In our circuit breaker a cam pushes a roller to close the contacts, and a pair of links ties that roller to the trip latch. When the latch lets go, the linkage folds and the breaker opens. Design the link; the pair makes 8,000 a year.

Take the roller's pin as zero, with x toward the latch's pin, 78 mm away. Both pins are 8 mm nominal and turn in the link. Each link runs beside an 8 mm thick roller and latch; at the roller's end another link lies outside it. That leaves the space from 4 to 8.4 off the middle plane.

The camshaft carries a sleeve 24 in diameter, which the link must pass. Seen from the link, the sleeve's centre comes to these places (x, y):

- linkage reset: 18.3, 15.3
- tripped: 38.2, 19.6
- closed: 26.4, 33.9

The pair is in tension: about 330 N with the breaker closed, and an estimated 940 N during an 80 kA fault. Life is 10,000 operations.

A straight link would be the obvious answer, but the camshaft is in its way. With the linkage reset, the sleeve's edge comes within 3.3 mm of the line between the pins, and a straight bar with the eyes' 8 mm radius would overlap it by nearly 5. So the link bows away: its upper edge dips to 2 mm above the pin line in a hollow of 30 radius, which clears the sleeve by 0.9. The lower edge bulges to 13 below the line, which leaves the body 13.8 wide at its narrowest.

The bow puts the pull off centre, by about 5.4 mm. Half the fault load, 470 N, then gives 470/60 + 470 x 5.4/150 = 25 MPa, which is little for S355.

Thickness is 4 mm, which leaves 0.4 of play in the space between its neighbours, 0.2 on each side. The link is blanked, as 8,000 a year of one flat outline suit a die. Both eyes are reamed to 8 afterwards, since a blanked hole is too rough for a turning pin. Zinc plating protects it.

The model, in build123d:

```python
"""Curved link. From the drive roller to the trip latch, bowed to pass the camshaft."""

from math import asin, atan2, cos, degrees, dist, radians, sin
from build123d import *

def polar(radius, angle, centre=(0, 0)):
    return (centre[0] + radius * cos(radians(angle)), centre[1] + radius * sin(radians(angle)))


def heading(a, b):
    return degrees(atan2(b[1] - a[1], b[0] - a[0]))


LINK_T = 4
PIN_D = 8
CURVED_LINK_L = 78
CUT = Mode.SUBTRACT
AXES = {"x": (1, 0, 0), "y": (0, 1, 0), "z": (0, 0, 1)}


def plane(axis, at):
    """The sketch plane across an axis; its coordinates are (y, z), (x, z) or (x, y)."""
    return {"x": Plane.YZ.offset(at), "y": Plane.XZ.offset(-at), "z": Plane.XY.offset(at)}[axis]


def belt(*discs):
    """A sketch whose edge runs anticlockwise round discs (centre, radius): 0 is a corner, a negative radius a hollow."""
    following = discs[1:] + discs[:1]
    normals = [heading(a, b) - 90 + degrees(asin((ra - rb) / dist(a, b))) for (a, ra), (b, rb) in zip(discs, following)]
    with BuildSketch() as sketch:
        with BuildLine():
            for (a, ra), (b, rb), into, out in zip(discs, following, normals, normals[1:] + normals[:1]):
                Line(polar(ra, into, a), polar(rb, into, b))
                if rb:
                    wrap = (out - into) % 360 if rb > 0 else -((into - out) % 360)
                    ThreePointArc(polar(rb, into, b), polar(rb, into + wrap / 2, b), polar(rb, out, b))
        make_face()
    return sketch.sketch


def circles(diameter, *centres):
    with BuildSketch() as sketch:
        with Locations(*(centres or [(0, 0)])):
            Circle(diameter / 2)
    return sketch.sketch


def pad(axis, start, end, sketch, draft=0, mode=Mode.ADD, blend=0):
    """Extrudes a sketch along an axis from start to end. On a moulding it narrows by the draft (widens, if that is negative), and the blend rounds its far end."""
    base, way = plane(axis, start), Vector(AXES[axis]) * (1 if end > start else -1)
    prisms = extrude(sketch.moved(base.location).faces(), amount=abs(end - start), dir=way, mode=Mode.PRIVATE if draft else mode)
    if draft:
        neutral, depth = Plane(base.origin, z_dir=way), Axis(base.origin, way)
        tapers = [prism.draft(prism.faces().filter_by(base, reverse=True), neutral, draft) for prism in prisms.solids()]
        add([taper.fillet(blend, taper.faces().sort_by(depth)[-1].edges()) if blend else taper for taper in tapers], mode=mode)


def pocket(axis, start, end, sketch, draft=0, blend=0):
    pad(axis, start, end, sketch, draft, CUT, blend)


with BuildPart() as link:
    pad("z", 0, LINK_T, belt(((0, 0), 8), ((26, 16), 29), ((CURVED_LINK_L, 0), 8), ((22, 32), -30)))
    pocket("z", 0, LINK_T, circles(PIN_D, (0, 0), (CURVED_LINK_L, 0)))

result = link.part
```
